Between the base and the arc cover of a four-pole 63 A, 415 V contactor, this body shuts in the magnet, guides the contact carrier and holds eight fixed contacts. In mm forward of its 96 x 104 joint with the base: the coil's bobbin is held down at -3; the carrier, 89.5 x 9.5 with a flange 16 across and, for the interlock, a lug 6 wide that reaches 47.5 each side of centre, stops at 29 and slides 8 rearward; the contacts, 12 x 2.5 copper at 23.5 pitch, lie at 33.5, each with a 3 mm hole 30.5 from the cross centreline and, at 40.5, a screw clamp whose 2 thick floor passes under it; cover and terminal shrouds seat at 60. An interlock frame hooks into either flank at 0 to 3, 18 each side of centre, and its 5.6 wide pawl reaches in up to 26; neighbouring poles need 5.5 mm clearance, the air is at 54 °C, and 1,000 are wanted a year.

Live contacts and the torque of cable screws call for stiff, flame-retardant insulation, so the body is moulded in a flame-retardant grade of PA6-GF30, rated V0; the plain grade burns. A 2.5 mm deck parts the magnet from four pole rooms, and the barriers between them are 3.5 mm thick at the front and 4 mm at the deck. Ribs hold each contact 2 mm off the deck, which leaves room for the clamp's floor. A 3.08 mm peg grips the contact's hole against the cable's pull, and curbs that stand 1 mm up its sides take the screw's torque. The carrier's slot narrows to 89.8 x 9.8 mm at the deck, so it guides within about 0.15 mm a side while the flange stops underneath. Bosses for cover and shrouds stand in the barriers, where they take little from the pole rooms. The pawl's windows and the interlock's notches run out at the joint. Everything then draws forward or rearward, and the mould needs no slides.

CAD program (build123d, mm):

```python
"""Contactor housing."""

import math
from collections import namedtuple
from functools import cache
from build123d import *

DRAFT, SHUT_OFF = 0.5, 3  # lean of moulded faces, and of those beside which the mould's halves shut
Clamp = namedtuple("Clamp", "w l h t thread screw head head_h")
MAIN_CLAMP = Clamp(16.4, 11, 18.5, 2, 6, 12, 10.5, 3.3)
GRIP = 0.08
PLAY = 0.2
CONTACTOR_W = 96
CONTACTOR_L = 104
CASE_WALL = 2.5
POLE_PITCH, POLE_ROOM, POLE_SCREW_Y = 23.5, 19.5, 40.5
POLES = [POLE_PITCH * (n - 1.5) for n in range(4)]
BASE_H = 46
DECK = 75
DECK_TOP = 77.5
HOUSING_TOP = 106
CASE_SCREWS = [(POLES[-1], -38), (POLES[0], 38)]
COVER_SCREW_Y = 17
CONTACT_GAP = 5.5
CORE_Z = 5
CORE_BACK = 10
BOBBIN_H = 28
BOBBIN_Z = CORE_Z + CORE_BACK
CONTACT_W = 12
CONTACT_T = 2.5
CONTACT_PEG_Y = 30.5
TIP_T = 1.5
CONTACT_Z = DECK_TOP + MAIN_CLAMP.t
BRIDGE_Z = CONTACT_Z + CONTACT_T + 2 * TIP_T + CONTACT_GAP
ARC_PLATE_Y = (22, 31)
ARC_NOTCH = (16.6, 3.5)
CARRIER_W = 89.5
CARRIER_T = 9.5
INTERLOCK_PEG_Y = 18
PAWL_T = 5.6
TIE_NOTCH = (6.2, 3)
SIDES = (1, -1)
CUT = Mode.SUBTRACT


def rect(w, l, at=(0, 0), r=0):
    with BuildSketch() as sketch:
        with Locations(at):
            RectangleRounded(w, l, r) if r else Rectangle(w, l)
    return sketch.sketch


def span(u0, u1, v0, v1):
    return rect(abs(u1 - u0), abs(v1 - v0), ((u0 + u1) / 2, (v0 + v1) / 2))


def disc(d, at=(0, 0)):
    with BuildSketch() as sketch:
        with Locations(at):
            Circle(d / 2)
    return sketch.sketch


def pad(sketches, start, end, plane=Plane.XY, draft=0, mode=Mode.ADD, blend=0):
    """Extrudes one sketch or several between two levels over a plane; draft narrows them toward the end, whose edges are rounded to `blend`."""
    solids = []
    for sketch in sketches if isinstance(sketches, list) else [sketches]:
        for face in sketch.faces():
            solid = Solid.extrude(face, (0, 0, abs(end - start)))
            if draft:
                solid = solid.draft(solid.faces() - solid.faces().filter_by(Plane.XY), Plane.XY, draft)
            if blend:
                solid = solid.fillet(blend, solid.edges().group_by(Axis.Z)[-1])
            solids.append(plane.offset(start).location * (solid if end > start else solid.mirror(Plane.XY)))
    add(solids, mode=mode)


def cut(sketches, start, end, plane=Plane.XY, draft=0, blend=0):
    pad(sketches, start, end, plane, draft, CUT, blend)


def corners(x, y):
    return [(a * x, b * y) for b in SIDES for a in (-1, 1)]


def peg(d, places, start, end, plane=Plane.XY):
    """Round pegs whose last 0.8 is a lead-in."""
    shoulder = end - math.copysign(0.8, end - start)
    pad([disc(d, at) for at in places], start, shoulder, plane)
    pad([disc(d, at) for at in places], shoulder, end, plane, 25)


def lug_windows():
    return [rect(10, PAWL_T + 4, (side * CONTACTOR_W / 2, 0)) for side in SIDES]


@cache
def make_contactor_housing():
    """Covers the magnet; on its deck lie the four pole rooms between their barriers.

    z counts forward from the back of the base, so the joint with the base lies at BASE_H, 46.
    """
    w, l = CONTACTOR_W, CONTACTOR_L
    with BuildPart() as housing:
        pad(rect(w, l, r=2), BASE_H, HOUSING_TOP, draft=DRAFT)
        cut([span(-w, w, side * (l / 2 - CASE_WALL), side * l) for side in SIDES], HOUSING_TOP, DECK_TOP, draft=DRAFT)
        cut(rect(w - 2 * CASE_WALL, l - 2 * CASE_WALL, r=1.5), BASE_H, DECK, draft=DRAFT, blend=0.8)
        cut([rect(POLE_ROOM + 0.5, l, (x, 0)) for x in POLES], HOUSING_TOP, DECK_TOP, draft=DRAFT, blend=0.8)
        # Beds of the fixed contacts: curbs take the screw's torque, a ribbed peg the cable's pull. Ribs keep the arc plates off the bridge
        inner, flank = POLE_SCREW_Y - MAIN_CLAMP.l / 2 - 0.1, CONTACT_W / 2 + 0.15
        for start, top in ((flank - 1.3, CONTACT_Z), (flank, CONTACT_Z + 1)):
            pad([span(x + a * start, x + a * (flank + 1.2), side * 10, side * inner) for x in POLES for a in SIDES for side in SIDES], DECK_TOP, top)
        pad([rect(1.5, 2 * (inner - CONTACT_PEG_Y), (x, side * CONTACT_PEG_Y)) for x in POLES for side in SIDES], DECK_TOP, CONTACT_Z)
        peg(3 + GRIP, [(x, side * CONTACT_PEG_Y) for x in POLES for side in SIDES], DECK_TOP, CONTACT_Z + CONTACT_T)
        front = ARC_PLATE_Y[0] - PLAY
        pad([span(x + a * ARC_NOTCH[0] / 2, x + a * (POLE_ROOM / 2 + 0.5), side * (front - 1.6), side * front) for x in POLES for a in SIDES for side in SIDES],
            DECK_TOP, BRIDGE_Z + CONTACT_T, draft=DRAFT)
        # Bosses for the cover's screws and the shrouds' pegs
        screws, pegs = [(0, side * COVER_SCREW_Y) for side in SIDES], corners(POLE_PITCH, POLE_SCREW_Y)
        pad([disc(6.6, at) for at in screws + pegs], DECK_TOP, HOUSING_TOP, draft=DRAFT)
        cut([disc(2.3, at) for at in screws], HOUSING_TOP, HOUSING_TOP - 9)
        cut([disc(3, at) for at in pegs], HOUSING_TOP, HOUSING_TOP - 7)
        cut([disc(3.4, at) for at in screws + pegs], DECK, HOUSING_TOP - 11, draft=1)
        # Bosses for the case screws, and ribs that hold the bobbin down
        pad([disc(7.7, at) for at in CASE_SCREWS], DECK, BASE_H - 1.5, draft=DRAFT)
        cut([disc(2.9, at) for at in CASE_SCREWS], BASE_H - 1.5, BASE_H + 11, draft=DRAFT)
        cut([disc(4, at) for at in CASE_SCREWS], DECK_TOP, BASE_H + 14, draft=1)
        pad([rect(2.6, 8, at) for at in corners(20.3, 14)], DECK, BOBBIN_Z + BOBBIN_H, draft=DRAFT)
        # Guide of the carrier, windows at its lugs, notches for the interlock
        cut(rect(CARRIER_W + 0.85, CARRIER_T + 0.85), HOUSING_TOP, DECK - 1, draft=DRAFT)
        cut(lug_windows(), BASE_H, DECK, draft=SHUT_OFF)
        cut([rect(8, TIE_NOTCH[0], at) for at in corners(w / 2, INTERLOCK_PEG_Y)], BASE_H, BASE_H + TIE_NOTCH[1])
    return housing.part


result = make_contactor_housing()
```
